Design the flange along each short end of a transformer tank, to which a gasketed cover is bolted. Take the inner face of the tank's 4 mm end wall as the datum. The flange is welded on top of this wall, between two side flanges 532 mm apart. The cover's M10 bolts stand 27 mm out, at 59 and 177 mm on each side of the middle. An M10 earth stud comes down from the cover 35 mm out on the centre line; it must not decide where the cover sits. Its nut clamps a 34 mm washer up against a bare stainless seat, 36 mm wide, 50 mm long and 3 mm thick, which is welded under the flange round the stud's hole. A 4 mm bar runs along the inner edge, and the gasket beside it spreads to 20 mm from the datum. A 6 mm square bar outside the bolts limits the squeeze. Each bolt takes about 0.6 kN from a 32 kPa proof pressure. Yearly need: 1,200.

This is a flat bar with holes, so I cut it from 6 mm S235 plate in one operation, 532 mm long to fit between the side flanges.

The width follows from what stands on it. Gasket and inner bar take 20 mm, the bolts need their washers, and the stop bar needs 6 mm outside them. At 54 mm the stop bar lies from 48 to 54 mm.

The four bolt holes are 12 mm, which gives M10 bolts 1 mm of play all round. Their inner edge is at 21 mm, so the squeezed gasket stops 1 mm short of them. The earth stud gets a 20 mm hole and stands clear of its edge, so only the bolts place the cover. The stud earths the cover through its washer, which spans the hole and bears on the seat.

The pressure's pull acts 23 mm from the wall: 600 × 23/(118 × 6²/6) = 19 MPa. Bolt tightening comes on top.

The model, in OpenSCAD:

```openscad
// End rim.

$fn = 96;

TANK_L = 850;
TANK_W = 540;
WALL = 4;
INNER_L = TANK_L - 2 * WALL;
INNER_W = TANK_W - 2 * WALL;
RIM_W = 54;
RIM_T = 6;
BOLT_HOLE = 12;
BOLT_X = 448;
BOLT_Y = 295;
END_BOLTS = 6;
END_PITCH = 2 * BOLT_Y / (END_BOLTS - 1);
BOND_X = 456;
BOND_HOLE = 20;
length = INNER_W;
bolt_out = BOLT_X - INNER_L / 2;
pitch = END_PITCH;
count = END_BOLTS - 2;
stud_out = BOND_X - INNER_L / 2;
eps = 0.1;

module hole(d) {
    translate([0, 0, -eps])
        cylinder(d = d, h = RIM_T + 2 * eps);
}

difference() {
    translate([-length / 2, 0, 0])
        cube([length, RIM_W, RIM_T]);

    for (i = [0 : count - 1])
        translate([(i - (count - 1) / 2) * pitch, bolt_out, 0])
            hole(BOLT_HOLE);

    translate([0, stud_out, 0])
        hole(BOND_HOLE);
}
```
